Two boot-brushing bays lie side by side in a mat, and this wall divides them. It has bristles on both faces and gets kicked from both sides.

Datum: middle of the underside, on the wall's mid-plane; x runs along the wall.

- It stands on five slats, 36 mm wide, at x = 0, ±56 and ±112.
- Screws of 3.5 mm come up 20 mm into it on the mid-plane, at x = ±7, ±49, ±63 and ±105.
- Each face has tufts at heights 10.5 and 19 (17 at 14 mm pitch) and 27.5 (18 at 13.2 mm), all centred. Holes are 5 mm across.
- Each tuft's staple has 0.9 mm legs 3.6 mm apart, set at 45 degrees to the length. They need 4 mm of wood under the hole.
- Room: 25 mm thick, 45 mm high, 260 mm long.
- Kick: 400 N at the top row, either way, in wet conditions.
- Quantity: 30,000 a year.

Tufts sit back to back here, so the wood between the holes decides the thickness. I use 19 mm beech with holes 7 mm deep from each face, which leaves a 5 mm web. The 4 mm staple legs stop 1 mm short of the opposite hole. Because both staples are skewed at 45 degrees, they cross when seen through the web, and their legs pass by more than 1 mm. Holes 8 mm deep would leave only 3 mm, and the legs would break through.

The screw pilots, 2.5 mm across and 21 deep, run up the mid-plane midway between the lower holes and end 4 mm under the top row. A kick has a 9.5 mm lever to the screws: 400 x 27.5 / 9.5 = 1,160 N, about 145 N each when shared by eight.

The piece is sawn from planed strip to 254 x 35 mm, routed to R15 at its upper ends, and drilled on one face, then turned over for the other. Exposed edges are eased to R1.

The part in CadQuery (millimetres):

```python
"""Centre rail, lying on its side: x is its length, y its height from the underside, z its thickness."""

import cadquery as cq


def spaced(count, pitch, middle=0):
    return [middle + (i - (count - 1) / 2) * pitch for i in range(count)]


DEPTH = 260
EDGE_R = 1  # eased edges of the wood
SLATS = 5
SLAT_W = 36
SLAT_PITCH = (DEPTH - SLAT_W) / (SLATS - 1)
RAIL_L, RAIL_H, RAIL_T, RAIL_END_R = 254, 35, 19, 15
TUFT_D = 5
TOP_COLUMNS, TOP_PITCH, SIDE_ROW_PITCH, SIDE_MIDDLE = 18, 13.2, 8.5, 19
LOW_COLUMNS, LOW_PITCH = 17, SLAT_PITCH / 4  # a rail's two lower rows keep step with the slats, so that the screws pass between their holes
ROWS = 3
SIDE_DEPTH = 7
PILOT_D = 2.5
PILOT_DEPTH = 21
SCREW_PAIR = spaced(2, LOW_PITCH)  # two screws at each crossing of an inner slat keep the grid square
SCREW_SINGLE = SCREW_PAIR[:1]  # an end slat has only the inner one, 6 d from the rail's end
SLAT_Y = spaced(SLATS, SLAT_PITCH)
TOP_X, LOW_X, SIDE_Y = spaced(TOP_COLUMNS, TOP_PITCH), spaced(LOW_COLUMNS, LOW_PITCH), spaced(ROWS, SIDE_ROW_PITCH, SIDE_MIDDLE)
SIDE_ROWS = list(zip((LOW_X, LOW_X, TOP_X), SIDE_Y))
SCREW_Y = sorted([y + offset for y in SLAT_Y[1:-1] for offset in SCREW_PAIR]
                 + [side * (SLAT_Y[-1] + offset) for side in (-1, 1) for offset in SCREW_SINGLE])
SIDE_HOLES = [(x, y) for xs, y in SIDE_ROWS for x in xs]

bar = (
    cq.Workplane("XY")
    .box(RAIL_L, RAIL_H, RAIL_T, centered=(True, False, True))
    .edges("|Z and >Y").fillet(RAIL_END_R)
    .faces("|Z").edges("not <Y").fillet(EDGE_R)
)

tufts = (
    cq.Workplane("XY", origin=(0, 0, RAIL_T / 2))
    .pushPoints(SIDE_HOLES)
    .circle(TUFT_D / 2)
    .extrude(-SIDE_DEPTH)
)
pilots = (
    cq.Workplane("XZ")
    .pushPoints([(x, 0) for x in SCREW_Y])
    .circle(PILOT_D / 2)
    .extrude(-PILOT_DEPTH)
)

result = bar.cut(tufts).cut(tufts.mirror("XY")).cut(pilots)
```
